Design the front moulding and handle of a plug-in fan. x runs forward from its base; other sizes are from the axis.

- Behind it: a steel sheet whose fingers rise 19.85 out on all sides. On the left and right a spring leaf 14 high leaves the sheet at 16.5, lifts slightly there, and runs forward.
- Three M3 thread-forming screws on a 32 square reach 6.1 to 7.4 in. A 3 mm light rod fills the upper left corner and ends at x = 12.7.
- Two finger levers, 13.4 high, lie left and right from x = 10.5 to 49.5. Each rocks 4° inward on its tip, 4.9 out. Ears at x = 12 to 14.4, reaching 7.9 above and below mid-height, must stop both ways; their outer faces rest at 18.1.

The levers take a 13 N pull between them, the push of plugging in, and a 30 N squeeze each. Air leaves through the middle. UL 94 V-0.

A V gives the levers something to lean on and lets air out between its arms. The arms are 2.3 thick and lean 17°, closing to a nose at x = 50. PC-ABS V0 is tough enough for a handle.

Pulls and pushes are taken in the nose, beside the levers' tips: a bead of radius 0.75 at x = 43.4 holds against a pull, and a pad with its front at 47.2 takes the push. Channels 16.2 high house the levers. Lips at their edges stop the ears outward, and the channel floor stops them after 4°.

The base is 38.6 square, inside the fingers' bends, with 0.3 relief over the leaves' roots. Three bosses have 2.6 pilots, 9.5 deep; the fourth corner is bored 3.2 for the rod. Airways open above and below the handle.

All of it comes from a straight-pull injection mould. The core reaches through the base into the V and shuts off in slots in the arms, so the beads need no slide.

The model, in CadQuery:

```python
"""Bezel."""

from math import radians, tan
import cadquery as cq

FAN = 40
HOLE_PITCH = 32
HOLE_D = 3.5
DRAFT, SHUT_OFF = 0.6, 3  # degrees, on plastic and where the halves of a mould shut on each other
LEAF_W = 14
SLIT = 1
LEG_Y, LEG_ROOM = 16.5, 0.3  # a latch leaf leaves the steel sheet here, and has this much room to lift
BEZEL, BEZEL_L, BEZEL_WALL, BROW_R, BOSS_D, BOSS_L = 38.6, 15, 1.4, 9, 6, 11.5
CHANNEL_H, ARM_H, NOSE_H, NOSE_X, CROTCH_R = 16.2, 10.8, 9.8, 50, 2
ARM_Y, ARM_T, ARM_ANGLE, KNEE_X, NOSE_ANGLE = 18, 2.4, 17, 36, 9
SLOT_H, SLOT_Y, SLOT_X = 5.4, 6.7, 34
LIP_X, LIP_Y, LIP_Z, RELIEF_Z = 10.2, 18.1, 7.1, 8.3
BEAD_X, BEAD_R, NOSE_WALL = 43.4, 0.75, 1.4  # a pull on a lever bears on this bead
PAD_X, PAD_Y = 47.2, 6.1  # a push bears on the front of this pad
PILOT_D, PILOT_L = 2.6, 9.5
HOOK_PLAY = 0.2
PIPE_D = 3
PIPE_PLAY = 0.2
CORNER = HOLE_PITCH / 2


def slope(angle):
    return tan(radians(angle))


def both_sides(points):
    return [*points, *[(x, -y) for x, y in reversed(points)]]


def arm_y(x):
    """Half the width over the arms of the V."""
    return ARM_Y - min(x, KNEE_X) * slope(ARM_ANGLE) - max(x - KNEE_X, 0) * slope(NOSE_ANGLE)


BEAD = (BEAD_X, arm_y(BEAD_X) - BEAD_R)
wall_z = CHANNEL_H / 2 + BEZEL_WALL


def side_prism(points):
    """A profile in x and z, right across the part."""
    return cq.Workplane("XZ", origin=(0, FAN, 0)).polyline(points).close().extrude(2 * FAN)


def v_outside():
    return (
        cq.Workplane("XY", origin=(0, 0, -FAN))
        .polyline(both_sides([(x, -arm_y(x)) for x in (0, KNEE_X, NOSE_X)]))
        .close()
        .extrude(2 * FAN)
        .edges("|Z")
        .edges(">>X[1]")
        .fillet(25)
    )


def v_inside():
    return (
        cq.Workplane("XY", origin=(0, 0, -wall_z - 1))
        .polyline([(0, ARM_Y - ARM_T), (0, ARM_T - ARM_Y), ((ARM_Y - ARM_T) / slope(ARM_ANGLE), 0)])
        .close()
        .extrude(2 * (wall_z + 1))
        .edges("|Z")
        .edges(">X")
        .fillet(CROTCH_R)
    )


def v_slot():
    """The slots in the arms and the pocket in the nose, whose side walls end in beads."""
    end = NOSE_X - NOSE_WALL
    return (
        cq.Workplane("XY", origin=(0, 0, -SLOT_H))
        .moveTo(0, 0)
        .lineTo(0, -SLOT_Y - 0.4)
        .lineTo(SLOT_X, -SLOT_Y)
        .lineTo(SLOT_X, -10)
        .lineTo(BEAD_X, -10)
        .lineTo(BEAD_X, -BEAD_R - BEAD[1])
        .threePointArc((BEAD_X - BEAD_R, -BEAD[1]), (BEAD_X, BEAD_R - BEAD[1]))
        .lineTo(end, 2 * BEAD_R - arm_y(end))
        .lineTo(end, 0)
        .close()
        .extrude(2 * SLOT_H)
        .mirror("XZ", union=True)
        .intersect(side_prism(both_sides([(0, -SLOT_H / 2 - PAD_X * slope(DRAFT)), (NOSE_X, -SLOT_H / 2 + (NOSE_X - PAD_X) * slope(DRAFT))])))
    )


def reliefs():
    """In each side wall from the base to the lips, and over the root of each latch leaf."""
    spread = LIP_X * slope(SHUT_OFF)
    return (
        cq.Workplane("YZ")
        .rarray(2 * LIP_Y + 3, 1, 2, 1)
        .rect(3 + 2 * spread, 2 * (RELIEF_Z + spread))
        .extrude(LIP_X, taper=SHUT_OFF)
        .rarray(2 * LEG_Y + 3, 1, 2, 1)
        .rect(3, CHANNEL_H)
        .extrude(LEG_ROOM)
    )


def off_the_crotch(edge):
    """Whether an edge is neither at the base nor on the inside of the V."""
    c = edge.Center()
    return c.x > NOSE_X - 1 or (c.x > 1 and abs(c.y) > ARM_Y - ARM_T - c.x * slope(ARM_ANGLE) + 0.1)


side = (
    side_prism(both_sides([(0, -wall_z), (BEZEL_L, 0.2 - wall_z), (BEZEL_L, -ARM_H / 2), (NOSE_X, -NOSE_H / 2)]))
    .edges("|Y")
    .edges(">>X[1]")
    .fillet(1.5)
)
# pads, over which the levers' tips snap
pads = (
    cq.Workplane("YZ", origin=(BEAD_X, 0, 0))
    .rect(2 * PAD_Y, SLOT_H - 4 * HOOK_PLAY)
    .extrude(PAD_X - BEAD_X, taper=DRAFT)
)
handle = (
    v_outside()
    .intersect(side)
    .cut(v_inside())
    .edges()
    .filter(off_the_crotch)
    .fillet(0.6)
    .union(pads)
    .cut(v_slot())
)

# air ways above and below the handle
air_way_profiles = (
    cq.Sketch()
    .push([(0, s * (BEZEL / 2 - BEZEL_WALL + wall_z) / 2) for s in (1, -1)])
    .rect(BEZEL - 2 * BEZEL_WALL, BEZEL / 2 - BEZEL_WALL - wall_z)
    .reset()
    .vertices()
    .fillet(1.5)
)
air_ways = cq.Workplane("YZ").placeSketch(air_way_profiles).extrude(BEZEL_L, taper=-DRAFT)

brow = (
    cq.Workplane("XY")
    .box(BEZEL_L, 2 * FAN, FAN, centered=(False, True, True))
    .edges(">X and |Y")
    .fillet(BROW_R)
)

# lips, under which the levers' ears stop
lips = (
    cq.Workplane("YZ", origin=(LIP_X, 0, 0))
    .rarray(2 * LIP_Y + 3, 2 * LIP_Z + 3, 2, 2)
    .rect(3, 3)
    .extrude(BEZEL_L, taper=DRAFT)
)
# channels for the levers
channels = (
    side_prism(both_sides([(0, -CHANNEL_H / 2), (BEZEL_L, -CHANNEL_H / 2 - BEZEL_L * slope(DRAFT))]))
    .cut(v_outside())
    .cut(lips)
)

pipe_hole = (
    cq.Workplane("YZ")
    .center(-CORNER, CORNER)
    .circle((PIPE_D + PIPE_PLAY) / 2)
    .extrude(BEZEL_L)
)
pipe_funnel = cq.Solid.makeCone(
    HOLE_D / 2, (PIPE_D + PIPE_PLAY) / 2, PILOT_L, cq.Vector(0, -CORNER, CORNER), cq.Vector(1, 0, 0)
)

outline = cq.Sketch().rect(BEZEL, BEZEL).vertices().fillet(BEZEL / 2 - CORNER)
part = (
    cq.Workplane("YZ")
    .placeSketch(outline)
    .extrude(BEZEL_L, taper=DRAFT)
    .cut(air_ways)
    .rarray(HOLE_PITCH, HOLE_PITCH, 2, 2)
    .circle(BOSS_D / 2)
    .extrude(BOSS_L, taper=DRAFT)
    # ribs under the slits between the fingers
    .rarray(LEAF_W + SLIT, BEZEL - 0.6, 2, 2)
    .rect(1.2, 1.2)
    .extrude(BEZEL_L, taper=DRAFT)
    .intersect(brow)
    .cut(channels)
    .cut(v_inside())
    .union(handle)
    .cut(reliefs())
    .pushPoints([(CORNER, CORNER), (CORNER, -CORNER), (-CORNER, -CORNER)])
    .circle(PILOT_D / 2)
    .cutBlind(PILOT_L, taper=DRAFT)
    .cut(cq.Workplane(obj=pipe_funnel))
    .cut(pipe_hole)
)

result = part
```
